Needed: the divider of a router's settling tank. Slurry enters on its left, and only water from the top may pass to the pump on its right. Heights count from the tank's underside, lengths from the inner face of its front wall.
- The tank is of 3 mm steel, 250 mm wide inside, with 3 mm inner corner radii.
- The trough floor's top is at 183 mm and ends at the front wall's inner face.
- Slurry arrives along that floor, to the left of the divider. A weir bar 30 mm high ends against the divider's right face, its front 100 mm ahead of the tank. Nothing may slip between bar and tank.
- The pump's lines cross 46 to 64 mm behind the front wall, at a height of 153 mm and more.
- One chamber may be drained while the other is full.
- 150 a year.

Two jobs meet here: a low overflow in the tank and a barrier on the floor in front of it. One laser-cut plate of 3 mm S235 does both, with no joint between them for slurry to find.

In the tank the plate follows the inside, rounded corners included, and rises to 150 mm. That leaves 147 mm of depth to settle in and keeps the edge just under the pump's lines.

Along the front wall a riser 40 mm wide climbs past the floor to 213 mm, and stops 6 mm short of the lines. From it a wing 30 mm high runs 100 mm forward over the floor to the front of the weir bar. The overflow edge is still 210 mm long.

With one side drained, water pushes with 0.5 x 9,810 x 0.147² x 0.25 = 26 N, which is nothing for a plate welded on three sides.

CAD program (CadQuery, mm):

```python
"""Tank baffle. Its wing reaches over the floor to the right weir's end, so that no slurry gets past it into the right chamber.

y counts to the rear from the middle of the tank's width, so the front wall's inner face is at y = -125; z counts up from the tank's underside.
WEIR_Y and TANK_Y are the middles of weir bar and tank along the router's bed; only their difference matters here."""

import cadquery as cq

WEIR_BAR = 30
FLOOR_T = 3
WEIR_Y = 3055
TANK_W = 256
TANK_H = 180
TANK_Y = 3265
TANK_R = 3
BAFFLE_H = 150
BAFFLE_RISER = 40

wall, front, floor = FLOOR_T - TANK_W / 2, WEIR_Y - WEIR_BAR / 2 - TANK_Y, TANK_H + FLOOR_T
outline = [
    (wall, FLOOR_T),
    (-wall, FLOOR_T),
    (-wall, BAFFLE_H),
    (wall + BAFFLE_RISER, BAFFLE_H),
    (wall + BAFFLE_RISER, floor + WEIR_BAR),
    (front, floor + WEIR_BAR),
    (front, floor),
    (wall, floor),
]
plate = (
    cq.Workplane("YZ")
    .polyline(outline)
    .close()
    .extrude(FLOOR_T / 2, both=True)
    .edges("|X and <Z")
    .fillet(TANK_R)
)

result = plate
```
